A servo motor's tachogenerator stator and its position sensor board must turn together when the timing is set, by 8° either way. Design the piece that holds both; 6,000 a year.

Datum: the bearing wall it stands on, rearwards, and the shaft's axis.

- The wall has a centring rim, 59.97 mm across and 2.5 mm high, and three M4 threads at 40.5 mm radius, at 60, 180 and 300°.
- The tacho stack is 59.94 mm across and lies from 9 to 19 mm. Its winding heads reach 27.2 mm radius and 25.2 mm back. A 2 mm pin at 90° enters a notch in the stack. The winding's leads leave at 0°.
- The sensor magnet ends at 27 mm; the board's face should stand 1.5 mm behind it. The board has three M3 screws at 33.5 mm radius, at 30, 150 and 270°.
- The room round it has a radius of 52 mm.

It sees up to 110 °C and almost no load.

What matters is that the stack runs true to the shaft. The centring rim and the stack have almost the same diameter, so one 60 mm bore serves both. It is turned in the same chucking as the foot and ends at 19 mm in a shoulder that stops the stack.

The rest is a tube on a three-armed foot, die-cast in A380, which keeps its size at 110 °C. The foot is 3 mm thick. Its curved slots, 16° long between end centres and 4.5 mm wide at the narrowest, let it turn 8° either way under M4 screws.

The tube is 28.5 mm long, which puts the board 1.5 mm behind the magnet. Behind the stack its bore is 28.5 mm in radius, 1.3 mm clear of the winding heads. Three ribs outside carry the M3 threads. A notch at 0°, 10 mm wide and 7.5 mm deep, lets the leads out, and a 2 mm hole takes the pin at mid-stack.

The model, in CadQuery:

```python
"""Feedback carrier."""

import math
import cadquery as cq

BODY = 112
REAR_AT = 241
LEAD_IN = 0.5
CAST_R = 0.6
CLEAR = {3: 3.4, 4: 4.5}
PITCH = {3: 0.5, 4: 0.7, 5: 0.8, 6: 1}
SHEET_T = 0.5
WALL_AT = 29
WALL_T = 4
TACHO_D = 60
TACHO_SHEETS = 20
TACHO_AT = 283
TACHO_L = TACHO_SHEETS * SHEET_T
TACHO_MIDDLE = TACHO_AT + TACHO_L / 2
CARRIER_AT = REAR_AT + WALL_AT + WALL_T
CARRIER_L, CARRIER_R, CARRIER_BACK_BORE, CARRIER_FLANGE = 28.5, 33, 57, (45.5, 3)
CARRIER_SCREW_R, CARRIER_SCREWS, TIMING = 40.5, (60, 180, 300), 8
BOARD_SCREW_R = 33.5
BOARD_SCREWS = (30, 150, 270)


def tan(degrees):
    return math.tan(math.radians(degrees))


def polar(radius, degrees):
    return radius * math.cos(math.radians(degrees)), radius * math.sin(math.radians(degrees))


def round_about(radius, angles, z=0):
    return [(*polar(radius, a), z) for a in angles]


def turned(points, angle=360, axis_at=0):
    """A solid turned from (x, z) points about the upright axis at x = axis_at."""
    return cq.Workplane("XZ").polyline(points).close().revolve(angle, (axis_at, 0, 0), (axis_at, 1, 0))


def lobed(z, radius, lobe_at, lobe_r, angles, spread=0, corner=2):
    """The outline of a disc with round lobes, each drawn out by spread degrees to both sides."""
    reach = radius + corner
    turn = math.degrees(math.acos((reach**2 + lobe_at**2 - (lobe_r + corner) ** 2) / (2 * reach * lobe_at)))
    share = lobe_r / (lobe_r + corner)
    points = []
    for angle in angles:
        for side in (-1, 1):
            x, y = polar(lobe_at, angle + side * spread)
            u, v = polar(reach, angle + side * (spread + turn))
            flank = [polar(radius, angle + side * (spread + turn)), (x + (u - x) * share, y + (v - y) * share)]
            if spread:
                flank.append(polar(lobe_at + lobe_r, angle + side * spread))
            points += flank if side < 0 else flank[::-1]
    between = polar(radius, (angles[0] + angles[-1] - 360) / 2)
    wire = cq.Workplane("XY", origin=(0, 0, z)).moveTo(*points[-1]).threePointArc(between, points[0])
    for point in points[1:]:
        wire = wire.tangentArcPoint(point, relative=False)
    return wire.close()


def tapped(d, thread, depth, pitch=None):
    """The room of a blind tapped hole, from z = 0 downward, ending in the drill's point."""
    core = (d - (pitch or PITCH[d])) / 2
    return turned([(0, 1), (d / 2, 1), (d / 2, -thread), (core, -thread), (core, -depth), (0, -depth - core / tan(59))])


DRIVE_SCREW = (2, 4)
CARRIER_SEAT_END = TACHO_AT + TACHO_L - CARRIER_AT
CARRIER_SEAT = [(TACHO_D / 2 + LEAD_IN, 0), (TACHO_D / 2, LEAD_IN), (TACHO_D / 2, CARRIER_SEAT_END), (CARRIER_BACK_BORE / 2 - 1, CARRIER_SEAT_END)]
BOARD_TAP, CARRIER_NOTCH = (7.5, 9), (10, 7.5)


def carrier_casting():
    face, back, step = -0.4, CARRIER_L, CARRIER_SEAT_END - 0.4
    flange_r, flange_t = CARRIER_FLANGE
    foot = lobed(
        face, CARRIER_R + 6.5, CARRIER_SCREW_R - 2, flange_r - CARRIER_SCREW_R + 2, CARRIER_SCREWS, TIMING + 2
    ).extrude(flange_t - face, taper=3)
    tube = lobed(back, CARRIER_R - 0.4, BOARD_SCREW_R - 0.4, 4, BOARD_SCREWS).extrude(flange_t - back - 0.5, taper=-1.5)
    casting = foot.union(tube)

    # the corner between tube and flange
    casting = (
        casting.edges()
        .filter(
            lambda e: abs(e.Center().z - flange_t) < 0.01
            and math.hypot(e.startPoint().x, e.startPoint().y) < CARRIER_R + 5.5
        )
        .fillet(CAST_R)
    )

    seat, bore = TACHO_D / 2 - 0.3, CARRIER_BACK_BORE / 2
    casting = casting.cut(turned([(0, face), (seat, face), (seat - 0.5, step), (bore, step), (bore + 0.5, back), (0, back)]))

    # the slots in which the timing is set
    r = CARRIER_SCREW_R
    top = (CLEAR[4] + 0.3) / 2
    low = top - (flange_t - face) * tan(3)
    middle = turned([(r - top, flange_t), (r + top, flange_t), (r + low, face), (r - low, face)], 2 * TIMING)
    first_end = turned([(r, flange_t), (r - top, flange_t), (r - low, face), (r, face)], 180, r)
    last_end = turned([(r, flange_t), (r + top, flange_t), (r + low, face), (r, face)], 180, r)
    slot = middle.union(first_end).union(last_end.rotate((0, 0, 0), (0, 0, 1), 2 * TIMING))
    for angle in CARRIER_SCREWS:
        casting = casting.cut(slot.rotate((0, 0, 0), (0, 0, 1), angle - TIMING))

    wide, deep = CARRIER_NOTCH
    notch = (
        cq.Workplane("YZ")
        .polyline([(-wide / 2 - 0.5, back), (-wide / 2, back - deep), (wide / 2, back - deep), (wide / 2 + 0.5, back)])
        .close()
        .extrude(CARRIER_R + 2)
        .edges("|X")
        .edges("<Z")
        .fillet(2)
    )
    return casting.cut(notch)


carrier = carrier_casting().cut(turned([(BODY, 0), *CARRIER_SEAT, (CARRIER_SEAT[-1][0], -2), (BODY, -2)]))
for place in round_about(BOARD_SCREW_R, BOARD_SCREWS, CARRIER_L):
    carrier = carrier.cut(tapped(3, *BOARD_TAP).translate(place))
carrier = carrier.cut(
    cq.Workplane("XZ", origin=(0, CARRIER_R + 1, TACHO_MIDDLE - CARRIER_AT))
    .circle(DRIVE_SCREW[0] / 2)
    .extrude(DRIVE_SCREW[1] + 1)
)

result = carrier
```
